A connecting rod drives the lift of our shelf carrier. It needs a pin at each end: one in the crank, one in the lever it pulls. Both take the same pin, 600 a year.

Crank and lever are 20 mm thick, each with a 16 H7 through bore. The rod carries a spherical bearing at each end, with a 15 mm bore and an inner ring 12 mm wide. Its middle runs 9 mm from the crank's face. A sheet guard stands 22 mm from that face. The pin is held at one end only.

The pull reaches 3.8 kN at every lift. The rod must slide on after the pins are in, and come off again for service with the pins left in place.

The pin is a cantilever and takes the full pull at every lift. At the crank's face the load bends it with 3,800 × 9 = 34 N m, or 85 MPa in a 16 mm section. I turn it from quenched and tempered 42CrMo4, which leaves a wide margin against fatigue at the steps.

One end is 16.04 mm, pressed 19 mm deep into the bore, 1 mm short of the far face. A collar 19 mm across and 3 mm thick stops it at the face and also spaces the bearing: 3 mm plus half of 12 gives the 9 mm asked for.

The journal is 14.99 mm, so the bearing slides on by hand. A spring clip in a 12 mm groove keeps it there with 0.4 mm of end play, and comes off without touching the press fit. The tip ends 19.7 mm from the crank, 2.3 mm inside the guard.

The model, in build123d:

```python
"""Crank pin. One in the crank and one in the lever; the rod slides onto both."""

from build123d import *

PRESS_FIT = 0.04
PIN_D = 16
CLIP_GROOVE = 12
CLIP_T = 1.3
END_PLAY = 0.4
CRANK_T = 20
CRANK_COLLAR = 3
ROD_T = 12
BALL_BORE = 15


def outline(points, r=0):
    """A polygon; r rounds its corners, and a point's third number rounds that corner alone."""
    with BuildSketch(mode=Mode.PRIVATE) as s:
        area = sum(a[0] * b[1] - b[0] * a[1] for a, b in zip(points, [*points[1:], points[0]]))
        Polygon(*[p[:2] for p in points][::1 if area > 0 else -1], align=None)
        for p in points:
            if radius := p[2] if len(p) > 2 else r:
                fillet(s.vertices().sort_by_distance((*p[:2], 0))[0], radius)
    return s.sketch


def half_section(points):
    return Plane.XZ * outline(points)


def clipped_end(r, z):
    """The end of a pin from z down: groove for a DIN 6799 clip, and a lead-in."""
    groove, tip = z - CLIP_T - 0.05, z - CLIP_T - 3
    return [(r, z), (CLIP_GROOVE / 2, z), (CLIP_GROOVE / 2, groove), (r, groove), (r, tip + 0.8), (r - 0.8, tip), (0, tip)]


ROD_GRIP = CRANK_COLLAR + ROD_T + END_PLAY

big, r, collar, root = (PIN_D + PRESS_FIT) / 2, (BALL_BORE - 0.01) / 2, 9.5, CRANK_T - 1
with BuildPart() as p:
    revolve(half_section([(0, root), (big - 0.5, root), (big, root - 1), (big, 0), (collar, 0), (collar, -CRANK_COLLAR), (r, -CRANK_COLLAR), *clipped_end(r, -ROD_GRIP)]), Axis.Z)

result = p.part
```
